- Job: push button that holds a pool robot's lid shut and frees it under one finger.
- Datum: centre of the spring's fixed seat; x forward, h up, mm.
- Opening in the sloping front cover: 40.6 x 12.6 with round ends, centred on h 0; the cover's face is at x 26 there.
- Lid tongue, coming down from above: rear face x -9, 2.4 thick, 18 wide, lower end h -2.6. Its window is 10 wide, from h 0.5 to 5.5.
- Guide: bed at h -3.2, ribs above at 3.25. Outward stops at x -17, 17 to 19 either side of the middle; inward stop at x 8.5. Travel 4.
- Spring: 7 outside, 0.7 wire, free length 17, 1.4 N/mm.
- The closing lid must push the catch back by itself.
- Wet, sandy, sunny; 20,000 a year.

The catch has to reach the tongue from behind, so that pushing the button withdraws it. Two arms, 3 x 6 mm, run back either side of the tongue to a cross bar, and a pawl on the bar points forward through the window. It engages by 2.5 mm; the 4 mm travel clears it by 1.5. Its flat underside holds the lid, and its sloping top lets the falling tongue push it back.

The bar's ends meet the outward stops and the button's back meets the inward one. At rest the spring is 12.5 long: 4.5 x 1.4 = 6.3 N, rising to 12 N when pressed. A 4 mm pin keeps it in line.

Moulded acetal slides without grease. Plain acetal chalks and cracks in the sun, which falls on the button's face, so the button is moulded in a UV-stabilised grade, which slides just as well. The head is hollow from below, with a 2 mm face that follows the cover's slope and stands 1.2 proud along the push, so a finger finds it.

The model, in CadQuery:

```python
"""Button. x runs forward and z up; the centre of the spring's fixed seat lies at (143.5, 0, 27)."""

import math
import cadquery as cq

DRAFT = 0.6


def lean(length, angle=DRAFT):
    return abs(length) * math.tan(math.radians(angle))


BAND_H = 8.6
LEDGE_H = 39
CANOPY = [(BAND_H, -195.4, 189.9, 189.9, 71, 69), (LEDGE_H, -189, 156.5, 152, 62, 47), (84, -166, 89, 82, 45, 28)]
BUTTON_H, BUTTON_W, BUTTON_T, BUTTON_BACK, BUTTON_PROUD, BUTTON_TRAVEL = 27, 40, 12, 156, 1.2, 4
SLIDE_U, SLIDE_Y, SLIDE_T, SLIDE_BAR = 123, (13.5, 16.5), 6, 3.5
CATCH_H = 27.5
PAWL_W = 8
PAWL_TIP = 137
SPRING_U = 143.5
SPRING_D = 7


def across(points, width):
    """A polygon of (u, h) drawn across, centred on y = 0."""
    return cq.Workplane("XZ").polyline(points).close().extrude(width / 2, both=True)


def skirt_u(h):
    """The shell's front face at that height."""
    (h0, _, u0, *_), (h1, _, u1, *_) = CANOPY[:2]
    return u0 + (u1 - u0) * (h - h0) / (h1 - h0)


def behind_face(depth):
    """All that lies behind the button's sloping face, by depth."""
    return across([(100, 10), (skirt_u(10) + BUTTON_PROUD - depth, 10), (skirt_u(38) + BUTTON_PROUD - depth, 38), (100, 38)], 80)


def button_pocket():
    """The hollow under the button."""
    u0, u1, width = BUTTON_BACK + 2, 200, 33
    start, end = 15, BUTTON_H + 3.6
    grow = lean(end - start)
    return (
        cq.Workplane("XY", origin=((u0 + u1) / 2, 0, start))
        .rect(u1 - u0 + 2 * grow, width + 2 * grow)
        .workplane(offset=end - start)
        .rect(u1 - u0, width)
        .loft(ruled=True)
        .intersect(behind_face(3))
    )


low = BUTTON_H - SLIDE_T / 2

# Moulded in UV-stabilised acetal, as its face stands in the sun
button = (
    cq.Workplane("YZ", origin=(BUTTON_BACK, 0, BUTTON_H))
    .slot2D(BUTTON_W, BUTTON_T)
    .extrude(200 - BUTTON_BACK)
    .intersect(behind_face(0))
    .cut(button_pocket())
)

# Two arms carry the pawl round the lid's tongue; a pin guides the spring
arm = cq.Workplane("XY", origin=(SLIDE_U, SLIDE_Y[0], low)).box(
    BUTTON_BACK + 1 - SLIDE_U, SLIDE_Y[1] - SLIDE_Y[0], SLIDE_T, centered=False
)
bar = cq.Workplane("XY", origin=(SLIDE_U, 0, low)).box(
    SLIDE_BAR, 2 * (SLIDE_Y[1] + 2.2), SLIDE_T, centered=(False, True, False)
)
foot, top = CATCH_H + 0.3, CATCH_H + 4.3
pawl = across([(SLIDE_U, foot), (PAWL_TIP, foot), (PAWL_TIP, foot + 0.6), (PAWL_TIP - 3, top), (SLIDE_U, top)], PAWL_W)

pin_root, pin_tip = BUTTON_BACK + 1, SPRING_U + BUTTON_TRAVEL + 1
pin_r = (SPRING_D - 3) / 2
pin = cq.Workplane(
    obj=cq.Solid.makeCone(
        pin_r + lean(pin_root - pin_tip),
        pin_r,
        pin_root - pin_tip,
        cq.Vector(pin_root, 0, BUTTON_H),
        cq.Vector(-1, 0, 0),
    )
)

result = button.union(arm).union(arm.mirror("XZ")).union(bar).union(pawl).union(pin)
```
